The rover's small arm turns on a bearing that stands above its base servo. This part carries both. Zero is the arm's turning axis.

From below, four M4 pillars, 8 mm across corners, meet it at x ±17, y ±64. On top stand four more M4 pillars, on a 50 mm radius at 45° to the axes; they hold the bearing. Between them the servo lies with its output on the axis, and takes M2 screws from below at x −15 and −28, y ±8. Five thin leads, each 2.8 mm thick, come up at x 24, y 0. Their plugs measure 10 × 5 mm, and the edge there must not chafe them; a grommet for a 16 mm hole, with a 12 mm bore, is in stock.

Loads: 1.7 N m about the axis, 2.5 N m of tilt. Indoors; 50 a year.

Everything sits on two parallel faces, so a flat plate is enough: 2 mm of 5052, laser-cut and clear anodised.

The lower pillars stand furthest out, 66 mm from the axis. A round plate of 146 mm takes in their corners with almost 3 mm to spare, leaves 4.5 mm of metal outside the holes, and has no corners to catch a sleeve.

The 2.5 N m of tilt is worst along x, where the lower pillars are only 34 mm apart: 2.5/0.034 = 74 N on a pair, which is small for M4. The servo's torque goes through its four M2 screws into the plate.

All threads are in the neighbours, so the plate has clearance holes only, 4.5 mm for M4 and 2.2 mm for M2. The leads pass a 16 mm hole at x 24 for the stock grommet. A plug's diagonal is 11.2 mm, so it goes through the 12 mm bore. The last one passes with two of the other four leads along each of its broad sides: they reach √(1.4² + 3.9²) + 1.4 = 5.5 mm from the middle, and the bore has 6 mm.

The model, in CadQuery:

```python
"""Platform."""

import math
import cadquery as cq

SIDES = (1, -1)
CLEAR = {2: 2.2, 2.5: 2.7, 3: 3.4, 4: 4.5, 5: 5.5, 6: 6.6}  # clearance hole for each thread
GROMMET_HOLE = 16
PLATFORM_POSTS = [(a * 17, s * 64) for a in SIDES for s in SIDES]
PLATFORM_D = 146
BRACKET_T = 2
RING_POST_R = 50
SERVO_HOLES = [(u, s * 8) for u in (15, 28) for s in SIDES]


def polar(r, degrees):
    return r * math.cos(math.radians(degrees)), r * math.sin(math.radians(degrees))


def ring_of(r, count, start=0):
    return [polar(r, start + 360 * k / count) for k in range(count)]


RING_POSTS = ring_of(RING_POST_R, 4, 45)
PLATFORM_PORT = (24, 0)

platform = (
    cq.Workplane("XY")
    .circle(PLATFORM_D / 2)
    .pushPoints(PLATFORM_POSTS + RING_POSTS)
    .circle(CLEAR[4] / 2)
    .pushPoints([(-u, v) for u, v in SERVO_HOLES])
    .circle(CLEAR[2] / 2)
    .pushPoints([PLATFORM_PORT])
    .circle(GROMMET_HOLE / 2)
    .extrude(BRACKET_T)
)

result = platform
```
